- Closes a servo motor's frame at the rear; holds the floating bearing, the resolver and the terminal box.
- Datum: shaft axis and front joint face; lengths run rearward.
- Front: frame 118 square, corners on a 150 circle; pilot 111.9 x 6; 3 mm dowel at radius 62, 36°; four M6 cap screws from the rear on a 128 circle.
- End winding: radius 37 to 52, 22 deep.
- Bearing 47 x 14 from 15, free to slide; spring washer in a 2 mm gap behind; O-ring against creep.
- Resolver 37 x 16 from 35; flange 40 x 2 at its rear; three M3 clamps on a 47 circle.
- Cover at 70: pilot 104 x 6, M4 screws at ±50, ±31.
- Box on top, 60 above the axis: M4 at 13 and 41, ±26; cable holes 16 at (22, 6), 12 at (22, −12) and (39, −12).
- 191 N radial, 150 N from the spring; 3,000 a year.

One wall does most of the work. It is 6 thick, stands 9 behind the coils, and carries the bearing's boss forward and the resolver's boss rearward. Six ribs, 4 wide at their tips and 8 high, stiffen its rear side.

Bearing and resolver share one stepped bore, 47.02 and 37.04, turned from the front in one clamping so that the sensor runs true to the shaft. The step between them, at 31, is the spring's seat. A groove in the bearing's seat takes the O-ring.

A356 is gravity die-cast, with 0.75° of draft outside and 2° in its two rooms. The tie screws' heads sit in cast wells that leave 15 mm of metal under them and end under the cover.

A flat pad 72 wide on the roof carries the box. The two cable holes at 22 open into the winding's room and the one at 39 into the resolver's, so its leads need not pass the wall.

The model, in FreeCAD:

```python
"""Rear housing, built along z from its front joint face, with y up.

Stations count from the face of the motor's front flange, REAR_Z ahead of that joint face.
"""

import FreeCAD as App
import Part
from FreeCAD import Vector
from math import atan2, cos, degrees, radians, sin, sqrt, tan

RIBS = 6
BODY, BODY_CORNER_D = 118, 150
REAR_Z = 190
COVER_Z = 260
REAR_L = COVER_Z - REAR_Z
REAR_DRAFT, REAR_EDGE_R = 0.75, 6
LEAD_IN, PILOT_PLAY, CORE_DRAFT = 0.5, 0.04, 2
REGISTER_D = 112
REGISTER_DEPTH = 6.5
DOWEL_D = 3
DOWEL_L = 10
DOWEL_PROUD = 3
DOWEL_SEAT_L = DOWEL_L - DOWEL_PROUD + 1
JOINT_DOWEL_AT = (62, 36)
COVER_PILOT_D = 104
REAR_ROOM_D = 101
O_GROOVE_W = 2
O_GROOVE_DEPTH = 1.15
TIE_CIRCLE = 128
TIE_HOLE = 6.6
TIE_SEAT = 15
TIE_WELL_D = 11.5
COVER_SCREW_X = 50
COVER_SCREW_Y = 31
PITCH = {3: 0.5, 4: 0.7, 5: 0.8, 6: 1, 8: 1.25}
COVER_TAP = 10
FOOT_TAP = 9
CLEAT_TAP = 8
WINDING_ROOM_D = 108
REAR_BEARING, REAR_BEARING_Z, REAR_BOSS_D, REAR_BOSS_Z = (20, 47, 14), 15, 57, 14
WAVE_FITTED = 2
WALL_Z, WALL_T, REAR_RIB_W, REAR_RIB_H = 31, 6, 4, 8
RESOLVER_D = 37
RESOLVER_L = 16
RESOLVER_Z = 35
RESOLVER_FLANGE_D = 40
RESOLVER_FLANGE_T = 2
RESOLVER_BOSS_D = 56
CLEAT_CIRCLE = 47
CLEAT_BITE = 0.3
RESOLVER_BOSS_Z = RESOLVER_Z + RESOLVER_L - CLEAT_BITE
BEARING_FIT = 0.01
FOOT_TO = 241
FOOT_W = 72
PAD_TOP = 60
FOOT_SCREWS = [(s, y) for s in (203, 231) for y in (-26, 26)]  # station, side
POWER_HOLE, SIGNAL_HOLE, SENSOR_HOLE = (212, 6, 16), (229, -12, 12), (212, -12, 12)  # station, side, diameter
ROOF_HOLES = (POWER_HOLE, SIGNAL_HOLE, SENSOR_HOLE)
ROOF_HOLE_DEPTH = 16
COVER_SCREWS = [(i * COVER_SCREW_X, j * COVER_SCREW_Y) for i in (-1, 1) for j in (-1, 1)]
WAVE_SEAT_Z = REAR_BEARING_Z + REAR_BEARING[2] + WAVE_FITTED
CREEP_RING_Z = REAR_BEARING_Z + REAR_BEARING[2] / 2
ORIGIN, X_AXIS, Z_AXIS = Vector(0, 0, 0), Vector(1, 0, 0), Vector(0, 0, 1)


def slope(angle):
    return tan(radians(angle))


def polar(radius, angle):
    return radius * cos(radians(angle)), radius * sin(radians(angle))


def on_circle(diameter, count, start=0):
    return [polar(diameter / 2, start + 360 * k / count) for k in range(count)]


TIES = on_circle(TIE_CIRCLE, 4, 45)
CLEATS = on_circle(CLEAT_CIRCLE, 3, 30)
JOINT_DOWEL = polar(*JOINT_DOWEL_AT)


def outline(points):
    """A polygon on XZ through (u, v) or (u, v, corner radius), from a sharp corner on; also the half section of a round piece."""
    corners = [Vector(p[0], 0, p[1]) for p in points]
    corners.append(corners[0])
    edges, last = [], corners[0]
    for i in range(1, len(points)):
        corner = corners[i]
        if len(points[i]) == 3:
            radius = points[i][2]
            before = (corners[i - 1] - corner).normalize()
            after = (corners[i + 1] - corner).normalize()
            half = before.getAngle(after) / 2
            start = corner + before * (radius / tan(half))
            end = corner + after * (radius / tan(half))
            middle = corner + (before + after).normalize() * (radius / sin(half) - radius)
            edges.append(Part.LineSegment(last, start).toShape())
            edges.append(Part.Arc(start, middle, end).toShape())
            last = end
        else:
            edges.append(Part.LineSegment(last, corner).toShape())
            last = corner
    edges.append(Part.LineSegment(last, corners[0]).toShape())
    return Part.Face(Part.Wire(edges))


def turned(points):
    """The round piece with this half section."""
    return outline(points).revolve(ORIGIN, Z_AXIS, 360)


def cut_square(side, corner_d, z, edge_r):
    """A square whose corners are cut off by a circle, with rounded edges."""
    half, corner_r = side / 2, corner_d / 2
    x = half - edge_r
    y = sqrt((corner_r - edge_r) ** 2 - x ** 2)  # (x, y) is the centre of an edge's rounding
    angle = degrees(atan2(y, x))
    dx, dy = polar(edge_r, angle / 2)
    px, py = polar(corner_r, angle)
    mx, my = polar(corner_r, 45)
    quarter = [(half, -y), (half, y), (x + dx, y + dy), (px, py), (mx, my), (py, px), (y + dy, x + dx), (y, half)]
    edges = []
    for k in range(4):
        turn = App.Rotation(Z_AXIS, 90 * k)
        p = [turn.multVec(Vector(u, v, z)) for u, v in quarter]
        edges += [Part.LineSegment(p[0], p[1]).toShape(), Part.Arc(p[1], p[2], p[3]).toShape(),
                  Part.Arc(p[3], p[4], p[5]).toShape(), Part.Arc(p[5], p[6], p[7]).toShape()]
    return Part.Wire(edges)


def rectangle(x, length, width, z):
    """A rectangle centred on (x, 0, z)."""
    a, b = length / 2, width / 2
    return Part.makePolygon([Vector(x - a, -b, z), Vector(x + a, -b, z), Vector(x + a, b, z), Vector(x - a, b, z), Vector(x - a, -b, z)])


def drill_depth(size, thread):
    """Full-diameter depth of the core hole under a blind thread."""
    return thread + 3 * PITCH[size]


def tapped_hole(size, thread):
    """A blind tapped hole from z = 0 down: the thread, the rest of the core hole, the drill's point."""
    core, deep = (size - PITCH[size]) / 2, drill_depth(size, thread)
    return turned([(0, 0), (size / 2, 0), (size / 2, -thread), (core, -thread), (core, -deep), (0, -deep - core / slope(59))])


def blind_hole(diameter, depth):
    """A hole from z = 0 down, with a lead-in, that ends in the drill's point."""
    r = diameter / 2
    return turned([(0, 0), (r + 0.3, 0), (r, -0.3), (r, -depth), (0, -depth - r / slope(59))])


def register_outline(diameter, face, way):
    """(r, z) along the recess that takes a pilot, from its lead-in at the joint face to its floor."""
    return [(diameter / 2 + LEAD_IN, face), (diameter / 2, face + way), (diameter / 2, face + way * REGISTER_DEPTH)]


REAR_SEAT_R, RESOLVER_SEAT_R, RESOLVER_RECESS_R = REAR_BEARING[1] / 2 + BEARING_FIT, (RESOLVER_D + PILOT_PLAY) / 2, RESOLVER_FLANGE_D / 2 + 0.25
RESOLVER_RECESS_Z = RESOLVER_Z + RESOLVER_L - RESOLVER_FLANGE_T
REAR_SEATS = [(REAR_SEAT_R + 1, REAR_BOSS_Z), (REAR_SEAT_R, REAR_BOSS_Z + 1), (REAR_SEAT_R, WAVE_SEAT_Z), (RESOLVER_SEAT_R, WAVE_SEAT_Z)]
RESOLVER_RECESS = [(RESOLVER_RECESS_R, RESOLVER_BOSS_Z), (RESOLVER_RECESS_R, RESOLVER_RECESS_Z), (RESOLVER_SEAT_R + 0.3, RESOLVER_RECESS_Z),
                   (RESOLVER_SEAT_R, RESOLVER_RECESS_Z - 0.3)]


def rear_housing_shape():
    mouth, back = REAR_L - REGISTER_DEPTH, WALL_Z + WALL_T
    room_in, boss_out = (WALL_Z - REGISTER_DEPTH) * slope(CORE_DRAFT), (WALL_Z - REAR_BOSS_Z) * slope(CORE_DRAFT)
    rear_room, rear_in = REAR_ROOM_D / 2, (mouth - back) * slope(CORE_DRAFT)
    draft = REAR_L * slope(REAR_DRAFT)
    housing = Part.makeLoft([cut_square(BODY, BODY_CORNER_D, 0, REAR_EDGE_R),
                             cut_square(BODY - 2 * draft, BODY_CORNER_D - 2 * draft, REAR_L, REAR_EDGE_R - draft)], True, True)
    housing = housing.makeChamfer(0.8, [e for e in housing.Edges if e.CenterOfMass.z > REAR_L - 0.01])
    # pad under the terminal box
    pad = outline([(-FOOT_W / 2, 0), (FOOT_W / 2, 0), (FOOT_W / 2 - 1, FOOT_TO - REAR_Z), (1 - FOOT_W / 2, FOOT_TO - REAR_Z)])
    pad = pad.translated(Vector(0, PAD_TOP, 0)).extrude(Vector(0, -4, 0))
    housing = housing.fuse(pad).removeSplitter()
    # front side: register, room for the end winding, bearing seat
    housing = housing.cut(turned([(0, 0), *register_outline(REGISTER_D, 0, 1), (WINDING_ROOM_D / 2, REGISTER_DEPTH),
                                  (WINDING_ROOM_D / 2 - room_in, WALL_Z, 3), (REAR_BOSS_D / 2 + boss_out, WALL_Z, 3), (REAR_BOSS_D / 2, REAR_BOSS_Z),
                                  *REAR_SEATS, (0, WAVE_SEAT_Z)]))
    # rear side: resolver seat, its room, the cover's register
    housing = housing.cut(turned([(0, WAVE_SEAT_Z), REAR_SEATS[-1], *RESOLVER_RECESS[::-1], (RESOLVER_BOSS_D / 2, RESOLVER_BOSS_Z),
                                  (RESOLVER_BOSS_D / 2 + (RESOLVER_BOSS_Z - back) * slope(CORE_DRAFT), back, 3), (rear_room - rear_in, back, 3), (rear_room, mouth),
                                  *register_outline(COVER_PILOT_D, REAR_L, -1)[::-1], (0, REAR_L)]))
    rib_x, rib_l, rib_w = (RESOLVER_BOSS_D / 2 + rear_room) / 2, rear_room - RESOLVER_BOSS_D / 2 + 2, REAR_RIB_W + 1
    rib_in = (REAR_RIB_H + 1) * slope(3)
    rib = Part.makeLoft([rectangle(rib_x, rib_l, rib_w, back - 1),
                         rectangle(rib_x, rib_l - 2 * rib_in, rib_w - 2 * rib_in, back + REAR_RIB_H)], True, True)
    housing = housing.multiFuse([rib.rotated(ORIGIN, Z_AXIS, 360 * k / RIBS) for k in range(RIBS)]).removeSplitter()
    # wells for the tie screws' heads
    return housing.cut([Part.makeCone(TIE_WELL_D / 2, TIE_WELL_D / 2 + (REAR_L - TIE_SEAT) * slope(1), REAR_L - TIE_SEAT, Vector(x, y, TIE_SEAT))
                        for x, y in TIES])


housing = rear_housing_shape()
# groove for the O-ring that keeps the floating bearing from creeping in its seat
housing = housing.cut(Part.makeCylinder(REAR_SEAT_R + O_GROOVE_DEPTH, O_GROOVE_W, Vector(0, 0, CREEP_RING_Z - O_GROOVE_W / 2)))
# holes for the dowel, tie screws, cover screws and resolver clamps
holes = [blind_hole(DOWEL_D, DOWEL_SEAT_L).rotated(ORIGIN, X_AXIS, 180).translated(Vector(*JOINT_DOWEL, 0))]
holes += [Part.makeCylinder(TIE_HOLE / 2, TIE_SEAT, Vector(x, y, 0)) for x, y in TIES]
holes += [tapped_hole(4, COVER_TAP).translated(Vector(x, y, REAR_L)) for x, y in COVER_SCREWS]
holes += [tapped_hole(3, CLEAT_TAP).translated(Vector(x, y, RESOLVER_BOSS_Z)) for x, y in CLEATS]
housing = housing.cut(holes)
# roof: cable ways and the box's screws
holes = [blind_hole(diameter, ROOF_HOLE_DEPTH).rotated(ORIGIN, X_AXIS, -90).translated(Vector(side, PAD_TOP, station - REAR_Z))
         for station, side, diameter in ROOF_HOLES]
holes += [tapped_hole(4, FOOT_TAP).rotated(ORIGIN, X_AXIS, -90).translated(Vector(side, PAD_TOP, station - REAR_Z))
          for station, side in FOOT_SCREWS]
housing = housing.cut(holes)

result = housing.removeSplitter()
Part.show(result)
```
